Between furnace and pull chamber sits a gate valve. This plate is its floor and the gate's seat. The origin is on the throat's axis, at the underside; the clear bore is 400 mm.

- Below: a neck flange, 550 across, with twelve 13.5 mm holes on a 505 circle, the first at 15°. It brings its own 417 × 7 O-ring.
- Above: the housing's wall follows the edge, x −280 to 410 and y −270 to 760. The front left corner has radius 100. The front right is cut off from (170, −270) to (410, 73), with radii of 60 and 600. A hatch frame closes the rear.
- Gate: a flat 450 mm disc closes on a second 417 × 7 ring with π/4 × 424² × 0.1 = 14 kN, over hot melt, and lifts off for every ingot.
- Cooling for both rings: water at 4 bar from below, through sockets at (180, 381) and (240, 346), and a flushing pipe at radius 312, −128°.

300 a year.

One plate has to be seat, bolted flange and cooler. I cut it from 304L plate and mill it to 35 mm; the seat's groove is turned.

The O-rings lie above each other on the two faces, so one water channel serves both. It is milled into the underside at radius 233, just outside them, 16 mm wide and 20 mm deep. A 4 mm lid is welded into its rebate, flush with the face. Above the channel 15 mm of steel remain. Two legs lead to the sockets and pass between the screws; a short branch leads to the flushing pipe.

The gate's ring sits in a dovetail. Its mouth is 6.2 mm wide for a 7 mm cord, so a ring that sticks to the disc is not pulled out.

The twelve M12 threads are blind. Their core holes end 6.8 mm below the upper face, so no screw opens a leak into the vacuum.

The model, in build123d:

```python
"""Valve floor. The shut gate is cooled through this seat."""

from math import atan2, cos, degrees, radians, sin, sqrt
from build123d import *

def polar(radius, angle, z=0):
    return Vector(radius * cos(radians(angle)), radius * sin(radians(angle)), z)


def circle(diameter, count, z=0, start=0):
    """Points evenly spaced on a pitch circle."""
    return [polar(diameter / 2, start + 360 * k / count, z) for k in range(count)]


def both(half, middle=0):
    return (middle - half, middle + half)


X, Y, Z = Vector(1, 0, 0), Vector(0, 1, 0), Vector(0, 0, 1)
CUT = Mode.SUBTRACT
PITCH = {4: 0.7, 5: 0.8, 6: 1, 8: 1.25, 10: 1.5, 12: 1.75, 16: 2, 20: 2.5, 24: 3}
SQUEEZE = 0.25
THROAT = 400
THROAT_SEAL, THROAT_BOLTS = (417, 7), circle(505, 12, start=15)
VALVE_PLATE_T = 35
VALVE_LEFT, VALVE_RIGHT, VALVE_FRONT, VALVE_BACK = -280, 410, -270, 760
CHANNEL_R, CHANNEL_W, CHANNEL_DEEP, CHANNEL_LID_W, CHANNEL_LID_T = 233, 16, 20, 22, 4  # cools the seals round the throat
CHANNEL_ANGLE, CHANNEL_LEGS, CHANNEL_OUT = 60, 70, 420
CHANNEL_ENDS = [Vector(CHANNEL_OUT, side * CHANNEL_LEGS / 2).rotate(Axis.Z, CHANNEL_ANGLE) for side in (1, -1)]
DRAIN_ANGLE = -128
DRAIN_R = 312


def aim(at, way, x_way=None):
    """The place whose z axis points along way."""
    return Location(Plane(origin=at, x_dir=x_way or (Y if abs(way.X) > 0.999 else X if abs(way.X) < 1e-9 else Z.cross(way)), z_dir=way))


def spots(points, way=Z, on=Location()):
    return [on * aim(p, way) for p in points]


def outline(corners, plane=Plane.XY):
    """A sketch through corners (u, v), or (u, v, radius) where they are rounded."""
    with BuildSketch(plane) as sketch:
        Polygon(*[corner[:2] for corner in corners], align=None)
        for u, v, *radius in corners:
            if radius and radius[0]:
                fillet(sketch.vertices().sort_by_distance((u, v, 0))[0], radius[0])
    return sketch.sketch


def half_section(corners):
    """A sketch of (radius, z) corners, to revolve about z."""
    return outline(corners, Plane.XZ)


def annulus(outside, bore=0, z=0):
    with BuildSketch(Plane.XY.offset(z)) as sketch:
        Circle(outside / 2)
        if bore:
            Circle(bore / 2, mode=CUT)
    return sketch.sketch


def slot(first, last, width, plane=Plane.XY):
    """A sketch with round ends about these two points."""
    first, run = Vector(first), Vector(last) - Vector(first)
    with BuildSketch(plane) as sketch:
        with Locations(run / 2 + first):
            SlotOverall(run.length + width, width, degrees(atan2(run.Y, run.X)))
    return sketch.sketch


def boss(points, way, diameter, length, mode=Mode.ADD):
    with Locations(*spots(points, way)):
        Cylinder(diameter / 2, length, align=(Align.CENTER, Align.CENTER, Align.MIN), mode=mode)


def drill(points, way, diameter, depth):
    boss(points, way, diameter, depth, CUT)


def tap(points, way, size, depth, pitch=None):
    """Blind threads, drilled three pitches deeper."""
    pitch = pitch or PITCH[size]
    drill(points, way, size, depth)
    drill(points, way, round(size - pitch, 1), depth + 3 * pitch)


def dovetail_corners(seal, z):
    bore, cord = seal
    mean, floor = (bore + cord) / 2, z - cord * (1 - SQUEEZE)
    return [*[(r, floor) for r in both(0.92 * cord, mean)], *[(r, z) for r in both(0.44 * cord, mean)[::-1]]]


def dovetail_groove(seal, z):
    """It keeps the O-ring in a seat that is opened."""
    revolve(half_section(dovetail_corners(seal, z)), Axis.Z, mode=CUT)


def valve_plan(inset=0, back=VALVE_BACK):
    with BuildSketch() as sketch:
        add(outline([(VALVE_LEFT, back + inset), (VALVE_LEFT, VALVE_FRONT, 100), (170, VALVE_FRONT, 60), (VALVE_RIGHT, 73, 600), (VALVE_RIGHT, back + inset)]))
        if inset:
            offset(amount=-inset)
    return sketch.sketch


def channel_plan(width, drained):
    """A loop round the throat, whose two legs lead to the rear."""
    with BuildSketch() as sketch:
        add(annulus(2 * CHANNEL_R + width, 2 * CHANNEL_R - width))
        with Locations(Rot(0, 0, CHANNEL_ANGLE) * Pos(CHANNEL_R, 0)):
            Rectangle(CHANNEL_LEGS, CHANNEL_LEGS, mode=CUT)
        for end in CHANNEL_ENDS:
            add(slot(end - polar(CHANNEL_OUT - sqrt(CHANNEL_R**2 - CHANNEL_LEGS**2 / 4), CHANNEL_ANGLE), end, width))
        if drained:
            add(slot(polar(CHANNEL_R + 2, DRAIN_ANGLE), polar(DRAIN_R, DRAIN_ANGLE), width))
    return sketch.sketch


def water_channel(way, drained):
    """Cut from z = 0, with a rebate for its lid."""
    extrude(channel_plan(CHANNEL_W, drained), CHANNEL_DEEP, way, mode=CUT)
    extrude(channel_plan(CHANNEL_LID_W, drained), CHANNEL_LID_T, way, mode=CUT)


with BuildPart() as piece:
    extrude(valve_plan(), VALVE_PLATE_T)
    Hole(THROAT / 2)
    dovetail_groove(THROAT_SEAL, VALVE_PLATE_T)
    tap(THROAT_BOLTS, Z, 12, 23)
    water_channel(Z, True)

result = piece.part
```
